Each of four air tubes ends in a moving plate, where this piece holds it, seals it and offers the tool an M5 port. From the floor of the plate's seat at 0, the M12 × 1 thread runs from 3.5 to 10.4 mm, a 14.5 mm recess follows, and the tool face lies at 13.5 mm. The 5.96 mm tube stands up to 5.9 mm from the floor, with a pressed collar 8 mm wide and 2.5 mm long at the floor, and must keep a little float; an O-ring of 6 × 1.5 mm seals it. At 8 bar the tube pushes outward with 22 N. It must come out with a standard socket wrench; 2400 are made a year.

The piece is a screw with a port through it, turned from brass C360 with its hexagon milled. At 13.4 mm long it ends 0.1 mm under the tool face, so a tool can lie flat across it.

The underside is stepped to suit the tube. A pocket 8.3 mm wide and 4.7 mm deep takes the 2.5 mm collar, 0.2 mm of play and 2 mm for the O-ring. The ring has 1.17 mm of radial room for a 1.5 mm cord, about 22% squeeze. Then a 6.5 mm bore runs to 6.2 mm, which leaves 0.3 mm beyond the tube's end. Pocket and thread are turned in one chucking.

The plain nose, 10.6 mm in diameter and 5 mm long, stops on the floor. The M5 thread runs through the rest. The head is a 9 mm hexagon 3 mm high, small enough for a socket inside the 14.5 mm recess, and its top is the port's sealing face.

CAD program (FreeCAD, mm):

```python
"""Tube retainer."""

import math
import FreeCAD as App
import Part
from FreeCAD import Vector

PLATE_T = 15.5  # thickness of the moving plate
PORT_LEAD = 0.2  # lead-in of an air port, which keeps its sealing face
PORT_M = 5
RING_W = 2
SMALL_LEAD = 0.3
NUT_M, NUT_NOSE_D, NUT_SUNK = 12, 10.6, 0.1  # M12 x 1; the retainer stops on its nose, just under the tool face
RETAINER_FLOOR = 2
COLLAR_L = 2.5
COLLAR_PLAY = 0.2
RETAINER_L = PLATE_T - RETAINER_FLOOR - NUT_SUNK
RETAINER_NOSE = 5
RETAINER_HEX, RETAINER_HEX_H = 9, 3  # its head, whose top is the port's sealing face
SEAL_POCKET_D, SEAL_POCKET_DEPTH = 8.3, COLLAR_L + COLLAR_PLAY + RING_W
TUBE_PILOT_D = 6.5
TUBE_PILOT_DEPTH = SEAL_POCKET_DEPTH + 1.5


def turned(outline):
    """A solid turned about the z axis from an outline of (radius, z)."""
    points = [Vector(r, 0, z) for r, z in outline]
    face = Part.Face(Part.makePolygon(points + points[:1]))
    return face.revolve(Vector(0, 0, 0), Vector(0, 0, 1), 360)


def hole(*steps, lead):
    """A hole down from z = 0 in steps of (diameter, depth), with a lead-in and a flat floor."""
    outline, top = [(0, 0), (steps[0][0] / 2 + lead, 0)], -lead
    for d, depth in steps:
        outline += [(d / 2, top), (d / 2, -depth)]
        top = -depth
    outline.append((0, top))
    return turned(outline)


def hexagon(flats, z, length):
    r = flats / 2 / math.cos(math.radians(30))
    points = [Vector(r * math.cos(math.radians(a)), r * math.sin(math.radians(a)), z) for a in range(0, 360, 60)]
    return Part.Face(Part.makePolygon(points + points[:1])).extrude(Vector(0, 0, length))


def nut_blank(nose, length):
    """The outside of the retainer below its head: a plain nose on z = 0, then the thread, chamfered at both ends."""
    r, rise = NUT_NOSE_D / 2, (NUT_M - NUT_NOSE_D) / 2
    return turned([(0, 0), (0, length), (r, length), (r + rise, length - rise), (r + rise, nose + rise), (r, nose), (r, 0)])


head_z = RETAINER_L - RETAINER_HEX_H
retainer = hexagon(RETAINER_HEX, head_z, RETAINER_HEX_H)

# the hexagon's corners are turned off; the cone's seam lies at a flat, clear of the corners
cone = Part.makeCone(RETAINER_HEX / 2 + RETAINER_HEX_H, RETAINER_HEX / 2, RETAINER_HEX_H, Vector(0, 0, head_z))
retainer = retainer.common(cone.rotated(Vector(0, 0, 0), Vector(0, 0, 1), 30))

retainer = retainer.fuse(nut_blank(RETAINER_NOSE, head_z)).removeSplitter()

# room for collar and O-ring, and for the tube's end
pocket = hole((SEAL_POCKET_D, SEAL_POCKET_DEPTH), (TUBE_PILOT_D, TUBE_PILOT_DEPTH), lead=SMALL_LEAD)
retainer = retainer.cut(pocket.rotated(Vector(0, 0, 0), Vector(1, 0, 0), 180))

# the tool's port
port = hole((PORT_M, RETAINER_L - TUBE_PILOT_DEPTH), lead=PORT_LEAD)
retainer = retainer.cut(port.translated(Vector(0, 0, RETAINER_L)))

result = retainer
Part.show(result)
```
